- Turns a side brush of a floor robot at 160 rpm and carries it. Output torque 0.025 N m, 0.08 N m at peak.
- Heights run downward from the gearbox's motor face, which lies 30.8 mm above the floor.
- Driven by a 12-tooth pinion, module 0.6, shifted out by 0.3, between 8.5 and 12.5 mm; shaft distance 16.2 mm.
- Bearings: plain bores in PA6. The upper is 6.25 mm wide at its mouth, at 8.7 mm. The lower is 8.25 mm wide at 13 mm and tapers by 1° per side down to 19.5 mm.
- A felt ring with an 8 mm bore, 1 mm thick, lies under the lower bearing.
- The brush's hub begins at 20.5 mm. It has a socket 3 mm deep, and its 2.9 mm screw enters the spindle by 7.6 mm.
- Hair, grit and damp from below. The owner changes brushes.
- 300,000 a year.

Gear, shaft and brush seat are one acetal moulding, so no joint has to carry the torque. Acetal runs well against the PA6 bores without bushes.

A 12-tooth pinion at 16.2 mm calls for 42 teeth. The gear is 3.8 mm wide, and at 0.08 N m its teeth carry only 80/12.6 = 6.3 N.

The journals are 6 and 8 mm. The larger is nearer the brush, where a caught fringe pulls sideways. It tapers by the same 1° as its bore, so the play stays at 0.25 mm along the whole bearing.

Below it a hexagon, 6.4 mm across flats and 3 mm long, drives the brush; the screw then only has to hold the brush on. Its 2.3 mm pilot lies in the solid lower part, with room beyond the screw's point. From above, a 3.4 mm hole cores the upper journal to a wall of about 1.3 mm, which limits sink marks on the bearing face.

The model, in CadQuery:

```python
"""Brush spindle. Z points down from the gearbox's motor face; BRUSH_BOX_Z, HUB_TOP and HEX_Z are heights above the floor."""

import math
import cadquery as cq

PILOT = 2.3
BRUSH_TRAIN = 0.6, [(12, 36), (12, 36), (12, 42)]
SHIFT, BACKLASH = 0.3, 0.07  # pinions shifted out, wheels in; backlash off each gear
LEVELS = [2.1, 5.5, 8.9]  # upper face of each wheel, down from the motor's face; the last is this gear's
CASE_ROOM = 13
BRUSH_PHASE = 17
BRUSH_BOX_A, BRUSH_BOX_Z = -52, 30.8
HUB_TOP = 10.3
HEX_Z = 7.3
HEX_R = 3.7


def polar(r, angle):
    return r * math.cos(math.radians(angle)), r * math.sin(math.radians(angle))


def level(z):
    return cq.Workplane("XY", origin=(0, 0, z))


HEX_TURN = -180 - BRUSH_BOX_A - BRUSH_PHASE  # of a brush against its gearbox


def teeth(outline, module, count, shift, first=0):
    """Involute outline, 20 degrees; a tooth points along the angle first."""
    pitch = module * count / 2
    base, tip, root = pitch * math.cos(math.radians(20)), pitch + module * (1 + shift), pitch - module * (1.25 - shift)
    thick = module * (math.pi / 2 + 2 * shift * math.tan(math.radians(20))) - BACKLASH

    def involute(r):
        a = math.acos(min(base / r, 1))
        return math.tan(a) - a

    def half(r):
        return math.degrees(thick / (2 * pitch) + involute(pitch) - involute(r))

    # the flanks run straight in from the base circle to the root
    middle = (base + tip) / 2
    for k in range(count):
        a = first + 360 * k / count
        start = polar(root, a - half(base))
        outline = outline.lineTo(*start) if k else outline.moveTo(*start)
        outline = (
            outline.lineTo(*polar(base, a - half(base)))
            .threePointArc(polar(middle, a - half(middle)), polar(tip, a - half(tip)))
            .lineTo(*polar(tip, a + half(tip)))
            .threePointArc(polar(middle, a + half(middle)), polar(base, a + half(base)))
            .lineTo(*polar(root, a + half(base)))
        )
    return outline.close()


def wheel_teeth(outline, module, count):
    return teeth(outline, module, count, -SHIFT, 180 + 180 / count)


top, tip = BRUSH_BOX_Z - HUB_TOP, BRUSH_BOX_Z - HEX_Z

wheel = wheel_teeth(level(LEVELS[2]), BRUSH_TRAIN[0], BRUSH_TRAIN[1][-1][1]).extrude(CASE_ROOM - 0.3 - LEVELS[2])
collar = level(LEVELS[2]).workplane(invert=True).circle(6 / 2).extrude(3, taper=1)
hub = level(CASE_ROOM - 0.3).circle(8 / 2).extrude(top - (CASE_ROOM - 0.3), taper=1)
hexagon = level(top).polyline([polar(HEX_R, HEX_TURN + 60 * k) for k in range(6)]).close().extrude(tip - top)
bore = level(LEVELS[2] - 3).circle(3.4 / 2).extrude(CASE_ROOM + 1.5 - (LEVELS[2] - 3), taper=1)
pilot = level(CASE_ROOM).circle(PILOT / 2).extrude(tip - CASE_ROOM)

result = wheel.union(collar).union(hub).union(hexagon).cut(bore).cut(pilot)
```
